Folded letters, 216 mm wide, slide off a conveyor's end onto this tray, which users draw out by at least 250 mm and push back under the conveyor; it must then hold a heap of about 100 letters, 0.5 kg, at its outer end. Taking the conveyor's end shaft as datum and measuring square to the tray's travel, two rails 16.2 mm below carry it, between side walls 349 mm apart; the shaft's 12 mm round bushes reach in over both rails, as does a 7 mm round stud on each side, 95 mm back, whose underside is 9.8 mm above the rail. Room under the conveyor ends 410 mm behind the shaft, and the yearly number is 1,500.

The tray is a shallow channel, laser cut from 1.5 mm steel, press braked and powder coated. It is 348 mm wide, half a millimetre free of each wall, and reaches 400 mm back from the shaft.

Its side flanges stand 9.4 mm high. That passes 0.4 mm under the studs and 0.8 mm under the bushes. Drawn out by 290 mm, the tray still has 15 mm behind the studs, which hold its rear end down while the heap weighs on the front.

At the front each flange rises into a nose 19 mm high. The noses meet the bushes when the tray is pushed in, so it stops there without a separate catch.

The outer end bends up by 45° into a tongue 68 mm long and 220 mm wide, just wider than a letter. It catches the letters and lets them lean, and it serves as the handle.

The part in FreeCAD (millimetres):

```python
"""Extension tray. x = 0 lies under the conveyor's end shaft, z = 0 is the floor's upper face, 14.7 below that shaft's axis;
the flanges run under its bushes and the studs, and their noses stop against the bushes."""

import FreeCAD as App
import Part
from FreeCAD import Vector
from math import atan2, cos, degrees, dist, radians, sin, tan


def polar(p, r, angle):
    return p[0] + r * cos(radians(angle)), p[1] + r * sin(radians(angle))


def point(p, angle, u, w):
    """The place u along and w above a line that leaves p at this angle."""
    return polar(polar(p, u, angle), w, angle + 90)


def bearing(p, q):
    return degrees(atan2(q[1] - p[1], q[0] - p[0]))


def section(place, start, *steps):
    """Face whose outline goes on by a line to [end] or an arc through [middle, end]; place puts its points in space."""
    edges = []
    for step in steps:
        points = [place(*p) for p in [start] + step]
        curve = Part.LineSegment(*points) if len(points) == 2 else Part.Arc(*points)
        edges.append(curve.toShape())
        start = step[-1]
    return Part.Face(Part.Wire(edges))


SHEET = 1.5
PLAY, SLACK = 0.2, 0.4  # clearance of machined or moulded parts, and in what is laser cut
SHAFT_D = 11.96
BUSH_D = 12
DRIVE = (105.7, 186)
DECK_SLOPE = -14
DECK_L = 282
SHAFT_W = PLAY - SHAFT_D / 2
DECK, IDLER = point(DRIVE, DECK_SLOPE, 0, -SHAFT_W), polar(DRIVE, DECK_L, DECK_SLOPE)
RAIL_END = (310, -19)
RAIL_SLOPE = 9.6
TRAY_SLOPE = DECK_SLOPE + RAIL_SLOPE
TRAY_L = 400
TRAY_HALF = 174
TRAY_END = (220, 68, 45)
RAIL = point(point(DECK, DECK_SLOPE, *RAIL_END), TRAY_SLOPE, 0, SHEET)
TRAY_RISE = dist(RAIL, IDLER) * sin(radians(bearing(RAIL, IDLER) - TRAY_SLOPE))
TRAY_SIDE = TRAY_RISE - BUSH_D / 2 - 2 * SLACK

y, nose, (wide, long, angle) = TRAY_HALF - 2 * SHEET, BUSH_D / 2, TRAY_END
top = TRAY_SIDE - SHEET

# Floor and side flanges, bent up with an inside radius of one sheet
left, right = (-y, SHEET), (y, SHEET)
tray = section(
    lambda y, z: Vector(-TRAY_L, y, z),
    (-TRAY_HALF, top),
    [(-TRAY_HALF, SHEET)],
    [polar(left, 2 * SHEET, -135), (-y, -SHEET)],
    [(y, -SHEET)],
    [polar(right, 2 * SHEET, -45), (TRAY_HALF, SHEET)],
    [(TRAY_HALF, top)],
    [(TRAY_HALF - SHEET, top)],
    [(TRAY_HALF - SHEET, SHEET)],
    [polar(right, SHEET, -45), (y, 0)],
    [(-y, 0)],
    [polar(left, SHEET, -135), (SHEET - TRAY_HALF, SHEET)],
    [(SHEET - TRAY_HALF, top)],
    [(-TRAY_HALF, top)],
).extrude(Vector(TRAY_L + nose, 0, 0))

# Noses of the side flanges
noses = [
    Part.makeBox(9, SHEET, TRAY_RISE + 3 - 4.5, Vector(nose, side, 4.5 - SHEET))
    for side in (-TRAY_HALF, TRAY_HALF - SHEET)
]

# End flange
centre = (nose, SHEET)
flat = long - 2 * SHEET * tan(radians(angle / 2))
outer = polar(centre, 2 * SHEET, angle - 90)
inner = polar(centre, SHEET, angle - 90)
end = section(
    lambda x, z: Vector(x, -wide / 2, z),
    (nose, -SHEET),
    [polar(centre, 2 * SHEET, angle / 2 - 90), outer],
    [polar(outer, flat, angle)],
    [polar(inner, flat, angle)],
    [inner],
    [polar(centre, SHEET, angle / 2 - 90), (nose, 0)],
    [(nose, -SHEET)],
).extrude(Vector(0, wide, 0))

result = tray.multiFuse(noses + [end]).removeSplitter()
Part.show(result)
```
